A small range sensor looks at the floor through a tinted pane. Light from its emitter must not bounce off the pane into its receiver, and dust must stay out of the gap. Design the piece that closes that gap.

Datum: centre of the sensor's front face, z outward. The case is 28 (x) by 20 (y) mm with 3 mm corners. Emitter and receiver are 9 mm across, at x = -6 and +6. The pane's inner face crosses the z axis at 6.1 mm and is tilted 23.5 degrees about x, nearer on the +y side. It is also bowed: at x = -16 and +16 it lies 0.5 mm nearer than on the axis. A connector opens in the case's -y side from 3.5 mm behind the face.

The sensor goes in first and the pane then comes down on your piece, so it must take up small errors and hold itself on the case. Indoor use; 3,000 a year.

The piece has to seal against a slanted pane whose distance varies a little, so it is soft: black EPDM, moulded in one piece. Its top is cut at the pane's 23.5 degrees and stands 5.2 mm high on the axis, 0.9 mm less than the gap. A lip 0.6 mm thick closes the rest. At the ends the bowed pane leaves 0.4 mm, and squeezes the folded lip by 0.2 mm.

A plain rim 6.4 mm high, which the pane squeezes by 0.3 mm, would be too low. Moulded rubber of this height varies by about 0.3 mm, and 1 degree in the bend of the sensor's bracket, 49 mm away, moves the sensor by 0.9 mm. Together they would leave its middle wall 0.9 mm short of the pane, open to light and dust. So the rim and the middle wall carry the lip, whose tip stands at 7.7 mm on the axis. It bends by 1.6 mm at the nominal gap. The rim's +y edge is 61 mm from the bracket's bend and moves by 1.1 mm, so when both errors add up the lip still bends by 1.6 - 0.3 - 1.1 = 0.2 mm there. The lip leans by 22 degrees, so that it folds the right way: on the rim outward, away from the lenses, and on the middle wall from one edge across to the other. There it reaches over a lens by 0.5 mm at most.

A collar reaches 3 mm down the case. Deeper than 3.5 mm it would cover the connector. The pocket is 27.6 by 19.6 mm, 0.4 mm under the case each way, and the stretch holds the hood without glue.

Two windows of 12 by 17 mm leave the 9 mm lenses clear. The wall between them is 2 mm thick at the sensor, and its lip runs right up to the pane, which closes the direct path from emitter to receiver. With both errors the lip still bends by 1.6 - 0.3 - 0.9 = 0.4 mm on the axis, so the path stays closed when the gap is wider. The outside and the windows taper by 1 degree to leave the mould, and the soft lip bends out of it.

The model, in FreeCAD:

```python
"""Ranger hood. It grips the ranger's case and presses on the black panel. Its middle wall keeps the emitter's light from the receiver."""

import math
import FreeCAD as App
import Part
from FreeCAD import Vector

SKIRT_FOOT = (240, 244, 244, 0.72)
SKIRT_HEAD = (225, 225, 225, 0.97)
SKIRT_Z0 = 78
SLOT_Z1 = 391
RANGER_TILT = 20
RANGER, HOOD_T, HOOD_GRIP = (28, 20, 13), 5.2, 3  # its case; the rubber hood from its face to the lip's foot
LIP_T, LIP_TIP, LIP_LEAN = 0.6, 7.7, 22  # the lip that folds on the black panel; its tip is measured like HOOD_T


def tan(degrees):
    return math.tan(math.radians(degrees))


def sloped(z, slope):
    return App.Placement(Vector(0, 0, z), App.Rotation(Vector(1, 0, 0), slope))


FRONT_LEAN = math.degrees(math.atan2(SKIRT_FOOT[1] - SKIRT_HEAD[1], SLOT_Z1 - SKIRT_Z0))


def oblong(width, height, radius, z=0):
    x, y = width / 2, height / 2
    a, b = x - radius, y - radius
    up = Vector(0, 0, 1)
    return Part.Wire([
        Part.makeLine(Vector(-a, -y, z), Vector(a, -y, z)),
        Part.makeCircle(radius, Vector(a, -b, z), up, 270, 360),
        Part.makeLine(Vector(x, -b, z), Vector(x, b, z)),
        Part.makeCircle(radius, Vector(a, b, z), up, 0, 90),
        Part.makeLine(Vector(a, y, z), Vector(-a, y, z)),
        Part.makeCircle(radius, Vector(-a, b, z), up, 90, 180),
        Part.makeLine(Vector(-x, b, z), Vector(-x, -b, z)),
        Part.makeCircle(radius, Vector(-a, -b, z), up, 180, 270),
    ])


def pad(width, height, radius, depth, taper):
    """Extrudes a rounded rectangle up from the XY plane; a positive taper narrows it."""
    grow = -depth * tan(taper)
    foot = oblong(width, height, radius)
    head = oblong(width + 2 * grow, height + 2 * grow, radius + grow, depth)
    return Part.makeLoft([foot, head], True, True)


RIM = sloped(HOOD_T, -RANGER_TILT - FRONT_LEAN)
LIP_H = (LIP_TIP - HOOD_T) * math.cos(math.radians(RANGER_TILT + FRONT_LEAN))  # square to the rim
LIP_W = LIP_T / math.cos(math.radians(LIP_LEAN))  # along the rim

# inside the rim's lip; the slanted gap in it leaves the middle wall's lip
room = pad(26.8, 19.4, 2.4, 2 * LIP_H, -LIP_LEAN)
foot = Part.makePlane(LIP_W, 30, Vector(-0.8, -15, 0))
room = room.cut(foot.extrude(Vector(tan(LIP_LEAN), 0, 1) * (2 * LIP_H)))
room = room.transformed(RIM.toMatrix())

hood = pad(RANGER[0] + 4, RANGER[1] + 4, 5, 3 * HOOD_T, 1).translated(Vector(0, 0, -HOOD_GRIP))
above = Part.makeBox(60, 60, 30, Vector(-30, -30, 0))
hood = hood.cut(above.transformed(RIM.toMatrix()))
lip = pad(26.8 + 2 * LIP_W, 19.4 + 2 * LIP_W, 2.4 + LIP_W, LIP_H, -LIP_LEAN)
hood = hood.fuse(lip.transformed(RIM.toMatrix())).removeSplitter()
hood = hood.cut(room)
case = Part.Face(oblong(RANGER[0] - 0.4, RANGER[1] - 0.4, 2.8))
hood = hood.cut(case.extrude(Vector(0, 0, -HOOD_GRIP)))
for x in (-7, 7):
    hood = hood.cut(pad(12, 17, 2, 3 * HOOD_T, -1).translated(Vector(x, 0, 0)))

result = hood.removeSplitter()
Part.show(result)
```
